Under the tail of a building-block robot, a small brick is needed to set a round tile one step lower than the plate above it. One step is 3.2 mm, and the grid is 8 mm. The plate above offers a stud of 4.86 mm diameter and 1.7 mm height; the tile below has a socket for the same stud. The brick hangs, so it must hold by grip alone, yet a child should part it with less than 25 N. Volume is 100,000 a year.

Hanging by grip alone puts all the care into the socket. It is a round blind hole of 4.84 mm, 0.02 mm under the stud, which I estimate holds with 10 to 15 N. The mould must be run in to 0.01 mm there, and the force still has to be tested. A 0.2 mm flare leads the stud in, and the depth of 1.9 mm lets the faces meet before the stud bottoms.

A ring of thin walls would grip more gently, but at this size a solid body is simpler. Below the socket 1.3 mm of ABS remains, and from there the stud for the tile points down.

The body is 7.8 mm square, which leaves 0.2 mm to a neighbour on the grid. Its sides draft by 0.6° from the socket's face, where the injection mould parts.

The model, in CadQuery:

```python
"""Plate 1x1, drawn stud up. It hangs the other way up, with the socket's face, z = 0, on top."""

import cadquery as cq

U = 8.0  # grid pitch
PLAY = 0.2  # between neighbouring blocks
THICK = U - PLAY  # the brick's width
GRIP = 0.02  # the socket is so much smaller than the stud it holds: an estimated 10 to 15 N by hand
STUD = 4.86  # the system's stud
STUD_HIGH = 1.7
PLATE = 3.2
DRAFT = 0.6

stud = (
    cq.Workplane("XY", origin=(0, 0, PLATE - 0.2))
    .circle(STUD / 2)
    .extrude(STUD_HIGH + 0.2)
    .faces(">Z")
    .edges()
    .chamfer(0.2)
)

r = (STUD - GRIP) / 2
stud_socket = (
    cq.Workplane("XZ")
    .polyline([(0, -0.1), (r + 0.3, -0.1), (r, 0.2), (r, 1.9), (0, 1.9)])
    .close()
    .revolve(360, (0, 0), (0, 1))
)

plate = (
    cq.Workplane("XY")
    .rect(THICK, THICK)
    .extrude(PLATE - 0.02, taper=DRAFT)
    .union(stud)
    .cut(stud_socket)
)

result = plate
```
